Side panel of a laboratory robot's cabinet, with the operator's controls. Heights are from the floor, y from the cabinet's middle, front negative; mm.

- Frame: M4 threads at y ±344, heights 712 and 196, and at y 0, heights 712 and 145. The frame is welded, so allow for 0.5 of error.
- It meets the deck's underside at 744 and covers the edges of the front and rear panels, whose outer faces are 714 apart. The other panels end at 129.
- Behind it: a rail from 704 to 744, and posts beyond y ±315.
- Protective earth: 230 V supplies stand in the cabinet. A bonding wire comes to an M4 x 12 weld stud on the panel's inner face, at y 60, height 320.
- Controls: emergency stop (hole 22.3, head Ø40, contacts 38 tall), reset, start, axis selector and enabling switch (holes 22.2, collars to Ø30).
- Stop at least 600 high and within 150 of the front edge.
- Start at least 150 from selector and enabling switch, which are used while a person is trapped.
- It comes off for service. 50 a year.

The panel only closes the cabinet and carries five light controls. It is a flat sheet, laser-cut from 1.5 mm DC01 and powder coated, with no bends to pay for. At 714 x 615 it runs from the deck down to 129 and covers its neighbours' edges.

The paint can keep the screws from earthing the panel, so the bonding wire has a stud of its own. It is welded to the inner face before coating, and masked. It needs no hole, and the model leaves it out.

Six holes of 5.5 for M4 screws give 0.75 of play each way, which covers the frame's error.

All controls sit at 640. That is above the 600 limit, and the stop's contacts end at 659, 45 below the rail.

The stop is at y -230, 127 from the front edge, so a hand finds it from the front corner. Reset and start follow at -150 and -100; the nearer one leaves 80 between centres for the Ø40 head. The axis selector and the enabling switch are at 100 and 160, at least 200 from start. Whoever frees a trapped person does not brush the start button.

The model, in FreeCAD:

```python
"""Right panel, drawn flat as seen from outside, about its middle: x is the cabinet's y, y = 0 lies 436.5 above the floor, and z = 0 is the inner face."""

import FreeCAD as App
import Part
from FreeCAD import Vector

DECK_T = 8
DECK_Z = 752
DECK_UNDER = DECK_Z - DECK_T
FRAME_D = 711
PANEL_T, PANEL_Z = 1.5, 129
PANEL_EDGE = 11.5  # panel screws from the frame's corner
SIDE_SCREW_Z = (712, 196)
SIDE_SCREW_LOW = 145
STOP_AT, STOP_HOLE = (-230, 640), 22.3  # IEC 60947-5-1 stop button in the right panel
RESET_AT, START_AT, BUTTON_HOLE = (-150, 640), (-100, 640), 22.2  # lit buttons in the right panel
SELECTOR_AT, ENABLE_AT = (100, 640), (160, 640)  # the axis selector and the enabling switch that free one joint, away from the start button

PANEL_H, PANEL_MIDDLE, SIDE_PANEL_W = DECK_UNDER - PANEL_Z, (DECK_UNDER + PANEL_Z) / 2, FRAME_D + 2 * PANEL_T
SIDE_SCREWS = [(x, z - PANEL_MIDDLE) for x, z in [*((s * (FRAME_D / 2 - PANEL_EDGE), z) for s in (-1, 1) for z in SIDE_SCREW_Z), (0, SIDE_SCREW_Z[0]), (0, SIDE_SCREW_LOW)]]
PANEL_HOLE = 5.5
BUTTON_POINTS = [(y, z - PANEL_MIDDLE) for y, z in (RESET_AT, START_AT, SELECTOR_AT, ENABLE_AT)]
width = SIDE_PANEL_W
depth = PANEL_H
t = PANEL_T
cut = [(PANEL_HOLE, SIDE_SCREWS), (STOP_HOLE, [(STOP_AT[0], STOP_AT[1] - PANEL_MIDDLE)]), (BUTTON_HOLE, BUTTON_POINTS)]
r = 1

plate = Part.makeBox(width, depth, t, Vector(-width / 2, -depth / 2, 0))
plate = plate.makeFillet(r, [e for e in plate.Edges if e.BoundBox.ZLength > t / 2])
plate = plate.cut([Part.makeCylinder(d / 2, t + 2, Vector(x, y, -1)) for d, points in cut for x, y in points])

result = plate
Part.show(result)
```
